Round the last joint of a robot's wrist, a ring covers the reducer's housing and clamps it to the wrist. Axial positions are ahead of the reducer's mounting face.

- Housing: diameter 72, with a front shoulder at 18.
- Twelve M3 screws on a 65 circle, the first at 15°, pass through ring and housing into the wrist.
- The output, diameter 54, turns inside the ring and stands proud of the shoulder.
- The tool flange, diameter 57, turns with it; its back face is at 26.
- The flange has a notch for the joint's zero position. The ring needs a matching mark at 30° that shows from the front and from the side.
- Peak torque through the screws: 23 N m.
- Coolant mist, daily wiping.
- Quantity: 300 a year.

The ring is round and all its seats share one axis, so it is turned from 6061-T6 and painted.

A 5 mm lip rests on the housing's shoulder and spreads the pressure of the twelve screw heads. Its front face lies at 23 mm, 3 mm short of the turning flange. The lip's bore is 55 mm, which leaves 0.5 mm round the output. At 23 N m each screw has to hold 23 / 0.0325 / 12 = 59 N by friction.

Behind the lip a skirt, 78 mm outside, covers 12.5 mm of the housing with 0.2 mm of play, so the lip alone decides how the ring seats.

The zero mark is a 1.5 mm wide groove in the front face at 30°, from the bore to about half way out. In line with it, a reamed 3 mm hole in the rim takes a pin, which shows the same place from the side.

CAD program (OpenSCAD, mm):

```openscad
// Front ring. The reducer's mounting face lies at Z = 71, and +Z points to the tool flange.

$fn = 96;
eps = 0.01;

LEAD = 0.5;  // lead-in chamfer of seats and spigots
CLEAR_M3 = 3.4;

// Strain wave unit J6
GEAR_D = 72;
GEAR_LONG = 26;
GEAR_SETBACK = 8;  // of the housing behind the output face
GEAR_BOLTS = 12;
GEAR_BOLT_CIRCLE = 65;
GEAR_BOLT_START = 15;
GEAR_OUTPUT = 54;

BARREL_FRONT = 71;
RING_R = 39;
RING_FRONT = 94;
RING_GAP = 5.5;
TOOL_BACK = BARREL_FRONT + GEAR_LONG;

back = BARREL_FRONT + RING_GAP;
seat = TOOL_BACK - GEAR_SETBACK;
bore = GEAR_D / 2 + 0.2;
opening = GEAR_OUTPUT / 2 + 0.5;

// J6: a groove under the pin lines up with a notch in the tool flange
ZERO_PIN_D = 3;
ZERO_PIN_DEPTH = 5;
ZERO_TURN = 30;
ZERO_MARK = [1.5, 0.5];  // width and depth

module front_ring_profile() {
    polygon([
        [RING_R - LEAD, back],
        [RING_R, back + LEAD],
        [RING_R, RING_FRONT - LEAD],
        [RING_R - LEAD, RING_FRONT],
        [opening, RING_FRONT],
        [opening, seat],
        [bore, seat],
        [bore, back + LEAD],
        [bore + LEAD, back]
    ]);
}

module ring_holes() {
    for (k = [0 : GEAR_BOLTS - 1])
        rotate([0, 0, GEAR_BOLT_START + 360 * k / GEAR_BOLTS])
            translate([GEAR_BOLT_CIRCLE / 2, 0, seat - eps])
                cylinder(d = CLEAR_M3, h = RING_FRONT - seat + 0.5);
}

module ring_pin_hole() {
    rotate([0, 0, ZERO_TURN])
        translate([RING_R - ZERO_PIN_DEPTH, 0, RING_FRONT - 2.6])
            rotate([0, 90, 0])
                cylinder(d = ZERO_PIN_D, h = ZERO_PIN_DEPTH + 0.5);
}

module ring_mark() {
    rotate([0, 0, ZERO_TURN])
        translate([0, 0, RING_FRONT - ZERO_MARK[1]])
            linear_extrude(height = 4)
                hull()
                    for (r = [RING_R - 7, GEAR_OUTPUT / 2 - 1])
                        translate([r, 0])
                            circle(d = ZERO_MARK[0]);
}

difference() {
    rotate_extrude($fn = 360)
        front_ring_profile();
    ring_holes();
    ring_pin_hole();
    ring_mark();
}
```
